- Job: joins a patrol robot's tow bar and a bumper rod's sleeve to the sloping end of its tub. Two stand side by side at each end.
- Datum: the top edge of the tub's end. The face leans 24° from upright, inward toward the bottom. Distances run down the face and square out from it.
- Tub: 4 mm sheet with 6.6 mm holes 92 and 155 mm down, reached from inside.
- Tow bar: 14 mm round, crossing 107 mm down and 20 mm out.
- Sleeve: 32 mm round and level. Its axis meets the face 190.5 mm down and runs 32 mm out, directly below this part.
- Load: a person on the bumper puts about 2.8 kN downward on the sleeve. The bar tows or lashes a 125 kg robot.
- Outdoors, in spray and grit; hands reach it.
- 400 a year.

The sleeve hangs below the part and the tub lies behind it, so a plate standing on edge carries the 2.8 kN in its own plane. I cut it by laser from 10 mm S235, which welds readily to bar and sleeve.

The back edge is 94 mm long and covers both holes in the tub. It is tapped M6, 14 mm deep, for screws from inside. Ten millimetres of plate leaves 2 mm beside each thread.

The lower edge is cut level, so it lies on top of the sleeve for 24 mm and can be welded along both sides. The tow bar passes through a 14.2 mm hole with 7 mm of steel outside it. The two outer corners are rounded to 12 mm. The plate is tumbled to break its edges for hands, then powder coated with the welded frame.

The model, in CadQuery:

```python
"""Tow upright. x runs up the tub's end from its top edge, y out from it. Its lower edge is level, and is welded on the sleeve."""

import math
import cadquery as cq

TUB_TOP_Z = 337
TUB_END = 495
NOSE_LEAN = 24
BAR_Z = 163
SLEEVE_D = 32
BUFFER = (32, 25)
STROKE = 50
BUSH_FLANGE = (32, 8)
PIVOT_REACH = 549
PIVOT_LUG_R = 14
TOW_D, TOW_DOWN, TOW_OUT, UPRIGHT_T, UPRIGHT_DOWN, UPRIGHT_OUT, UPRIGHT_SCREWS = 14, 107, 20, 10, 79, 34, (92, 155)
THREAD_PITCH = {3: 0.5, 4: 0.7, 5: 0.8, 6: 1, 8: 1.25, 10: 1.5}


def sin(degrees):
    return math.sin(math.radians(degrees))


def cos(degrees):
    return math.cos(math.radians(degrees))


def drill(body, plane, d, depth, places):
    """Holes down from the places."""
    return body.copyWorkplane(plane).pushPoints(places).hole(d, depth)


def tap(body, plane, d, depth, places):
    """Blind tapped holes: the core hole runs three pitches past the thread."""
    body = drill(body, plane, d, depth, places)
    return drill(body, plane, round(d - THREAD_PITCH[d], 1), depth + 3 * THREAD_PITCH[d], places)


ROD_DOWN = (TUB_TOP_Z - BAR_Z) / cos(NOSE_LEAN)
BUFFER_REACH = PIVOT_REACH - PIVOT_LUG_R - 2 - BUFFER[1]
NOSE_REACH, SLEEVE_REACH = TUB_END - ROD_DOWN * sin(NOSE_LEAN), BUFFER_REACH - STROKE - BUSH_FLANGE[1]
SLEEVE_L = SLEEVE_REACH - NOSE_REACH
UPRIGHT_TAPS = (6, 14, [(-down, 0) for down in UPRIGHT_SCREWS])

heel, sole = SLEEVE_D / 2 / cos(NOSE_LEAN) - ROD_DOWN, 0.75 * SLEEVE_L
upright = (
    cq.Workplane("XY")
    .polyline([
        (-UPRIGHT_DOWN, 0),
        (-UPRIGHT_DOWN - 9, UPRIGHT_OUT),
        (-TOW_DOWN - 17, UPRIGHT_OUT),
        (heel + sole * sin(NOSE_LEAN), sole * cos(NOSE_LEAN)),
        (heel, 0),
    ])
    .close()
    .moveTo(-TOW_DOWN, TOW_OUT)
    .circle((TOW_D + 0.2) / 2)
    .extrude(UPRIGHT_T)
    .edges("|Z and >Y")
    .fillet(12)
)
upright = tap(upright, cq.Workplane("XZ", origin=(0, 0, UPRIGHT_T / 2)), *UPRIGHT_TAPS)

result = upright
```
